A fitter sets the braking of an air cylinder with this screw, under pressure. Depths are from the flat outer face of the cap.

- It runs in a ring threaded M4 x 0.5, whose underside is at 7 mm. It can be fitted to the ring from below before the two go into the cap.
- Under the ring is a 5 H7 chamber, 13.3 deep. The chamber leads to a 2 mm hole whose edge, at 14.6, is the valve seat. Air enters the chamber from the side, below 12.5.
- Turning in must shut the hole. Turning out must open it fully within 1.5 to 3 mm of travel, then stop. The needle must never come out.
- An O-ring 3 x 1.2 seals the chamber from outside.
- The setting must hold under vibration.
- The head may rise 1.5 mm above the face at most. Key torque is up to 0.5 Nm.
- Quantity: 40,000 a year.

Brass turns quickly and cleanly at this size, and the whole outline comes off one bar lathe. C360 it is, with a broached socket 2.05 mm across flats.

Safety comes from the collar. At 4.9 mm it fits the 5 mm chamber but cannot pass an M4 thread, so it stops under the ring. From seat to stop the needle travels 2 mm, which is four turns of a 0.5 mm pitch. Its head moves from 1 mm below the face to 1 mm above.

The cone narrows from 2.7 to 1.2 mm, its side at 15° to the axis, and shuts on the edge of the 2 mm hole. Shut, its tip reaches 1.5 mm into the hole, so 2 mm of travel lifts it clear.

The collar carries the O-ring in a 3.1 mm groove. The gap to the chamber is 0.95 mm, which squeezes the 1.2 mm cord by 21%. That seals the needle, and the friction keeps its setting.

The part in CadQuery (millimetres):

```python
"""Cushion needle. z = 0 is the top of its collar, 8 mm below the cap's face at the middle setting; z points out of the cap."""

from math import cos, radians, tan
import cadquery as cq

DRILL_POINT, EDGE, SMALL_EDGE = 118, 0.4, 0.2
RETAINER_L = 7
CHAMBER_D = 5
CHAMBER_L = 13.3
REAM_STOCK = 0.2
REAM_SHORT = 0.5
SEAT_D = 2
NEEDLE_M = 4
NEEDLE_KEY = 2.05
NEEDLE_KEY_L = 2.2
NEEDLE_PILOT = 2.1
NEEDLE_PILOT_L = 3
NEEDLE_TRAVEL = 1  # each way from the middle setting
NEEDLE_RELIEF_D, NEEDLE_RELIEF_W, COLLAR_D, COLLAR_L = 3.2, 1.2, 4.9, 3.6
NEEDLE_GROOVE_D = 3.1
NEEDLE_GROOVE_W = 1.6
NEEDLE_GROOVE_Z = -2
CONE_D, CONE_TIP_D, CONE_ANGLE = 2.7, 1.2, 15
NEEDLE_TOP = RETAINER_L + NEEDLE_TRAVEL


def point(d):
    """Height of a drill's point."""
    return d / 2 / tan(radians(DRILL_POINT / 2))


SEAT_DEPTH = CHAMBER_L + REAM_SHORT + point(CHAMBER_D - REAM_STOCK - SEAT_D)
CONE_L = (CONE_D - CONE_TIP_D) / 2 / tan(radians(CONE_ANGLE))
NEEDLE_TIP = SEAT_DEPTH - NEEDLE_TOP - NEEDLE_TRAVEL + (SEAT_D - CONE_TIP_D) / 2 / tan(radians(CONE_ANGLE))


def turned(*corners):
    """Solid of revolution about z, from (diameter, z) corners."""
    return cq.Workplane("XZ").polyline([(d / 2, z) for d, z in corners]).close().revolve(360, (0, 0), (0, 1))


def drilled(d, depth):
    """A drilled hole under z = 0, with its point."""
    return turned((0, 0), (d, 0), (d, -depth), (0, -depth - point(d)))


upper, lower = NEEDLE_GROOVE_Z + NEEDLE_GROOVE_W / 2, NEEDLE_GROOVE_Z - NEEDLE_GROOVE_W / 2
needle = turned(
    (0, NEEDLE_TOP), (NEEDLE_M - 2 * EDGE, NEEDLE_TOP), (NEEDLE_M, NEEDLE_TOP - EDGE),
    (NEEDLE_M, NEEDLE_RELIEF_W), (NEEDLE_RELIEF_D, NEEDLE_RELIEF_W), (NEEDLE_RELIEF_D, 0),
    (COLLAR_D, 0), (COLLAR_D, upper), (NEEDLE_GROOVE_D, upper), (NEEDLE_GROOVE_D, lower), (COLLAR_D, lower),
    (COLLAR_D, -COLLAR_L + SMALL_EDGE), (COLLAR_D - 2 * SMALL_EDGE, -COLLAR_L),
    (CONE_D, -COLLAR_L), (CONE_D, CONE_L - NEEDLE_TIP), (CONE_TIP_D, -NEEDLE_TIP), (0, -NEEDLE_TIP),
)
needle = needle.cut(drilled(NEEDLE_PILOT, NEEDLE_PILOT_L).translate((0, 0, NEEDLE_TOP)))

key = (
    cq.Workplane("XY", origin=(0, 0, NEEDLE_TOP))
    .polygon(6, NEEDLE_KEY / cos(radians(30)))
    .extrude(-NEEDLE_KEY_L)
)

result = needle.cut(key)
```
